The cart's bumper is a hollow EPDM profile, cut to length and open at both ends. Close those ends so that dust and cleaning water stay out of its chambers and off the switch inside.

The profile is 25 mm high and 28 mm deep, with 6 mm radii on its two front corners and a flat back, which is glued on an aluminium carrier. A groove in the back, 15 mm wide and 4 mm deep, holds the switch. Its outer walls are 2 mm thick, with a rib in the middle. In a collision it folds by up to 15.5 mm, and whatever closes it has to fold too, without holding the bumper stiff or coming off. The closure may add up to 7 mm to each end before it passes the side of the body. We need 600 a year.

A plug inside the chambers would stop them from folding, so I close the end with a thin flat plate of the same rubber, glued on the cut face. EPDM on EPDM moves alike and takes the same glue.

The plate copies the profile's outline, 25 x 28 mm with 6 mm front radii, but none of its openings. It therefore covers both chambers and the switch's groove, and it bonds on the walls and the rib. At 2 mm it is as thick as the walls, so it buckles along with them, and at rest it uses 2 of the 7 mm allowed.

Whole plates, though, would trap the air in the chambers. A hit across the whole width squeezes these from 20.5 mm deep to about 5 mm, which would bring the air to some four times its pressure, so it would hold the bumper stiff or push the plates off. So each plate has a U-shaped cut over each chamber, which leaves a tongue 14 mm long and 6 mm wide for the air to push open. The cuts lie 1.6 mm clear of the walls and the rib, and the glue must stay out of them.

With rubber of about 4 N/mm2 stiffness, 3 kPa bends a tongue's tip out by 0.003 x 14^4 / (8 x 4 x 2^3 / 12) = 5.4 mm. That is well past the plate's own 2 mm and opens some 40 mm2, so the four tongues of a bumper let out almost 7 litres a second. At the cart's full speed of 0.67 m/s a hit drives out 18.5 x 486 x 670 mm3, or 6 litres, a second. On the chambers' 18.5 x 486 mm, 3 kPa is 27 N, little beside the 140 N or so that closes the switch over its whole length. With the plate's 2 mm, a tongue's tip then stands 7.4 mm out, so for the moment of such a hit it misses the 7 mm limit and passes the side of the body by 0.4 mm.

Open holes would vent as well, but let dust and water in at all times. A blade makes these cuts and takes no rubber out, so at rest the tongues lie shut against dust and splashes. Still, a jet aimed at a plate pushes them in, and the air that returns after a hit brings dust along. Some dust and water will therefore get into the chambers, where water doesn't drain by itself, and in those two cases the need to keep them out is missed. The 1.5 mm of rubber between the chambers and the groove keeps it off the switch. Whether the tongues let the air out fast enough, and back in afterwards, and then lie shut again without a tear, must be tried with a hit across the whole width before the plates are ordered.

A flat shape like this is cut straight from sheet and needs no mould. It is symmetrical, so one part fits either end.

CAD program (CadQuery, mm):

```python
"""Bumper cap."""

import cadquery as cq

BUMPER_H = 25
RUBBER_D = 28
RUBBER_R = 6
RUBBER_WALL = 2
RUBBER_RIB = 2.5
CAP_T = 2
VENT_W, VENT_L, VENT_Y = 6, 14, 8  # a tongue's width and length, and its root's distance from the back
VENT_CUT = 0.1  # drawn width; the blade takes no rubber out


def bumper_section(thickness):
    """Across the bumper: x is its height, y its depth."""
    return (
        cq.Workplane("XY")
        .box(BUMPER_H, RUBBER_D, thickness, centered=(True, False, True))
        .edges("|Z and >Y")
        .fillet(RUBBER_R)
    )


def vent_cuts():
    """A U over the middle of each chamber; the air pushes its tongue open."""
    middle = (RUBBER_RIB / 2 + BUMPER_H / 2 - RUBBER_WALL) / 2
    root = cq.Workplane("XY", origin=(middle, VENT_Y, 0))
    tongue = root.box(VENT_W - 2 * VENT_CUT, VENT_L - VENT_CUT, 2 * CAP_T, centered=(True, False, True))
    cuts = root.box(VENT_W, VENT_L, 2 * CAP_T, centered=(True, False, True)).cut(tongue)
    return cuts.union(cuts.mirror("YZ"))


result = bumper_section(CAP_T).cut(vent_cuts())
```
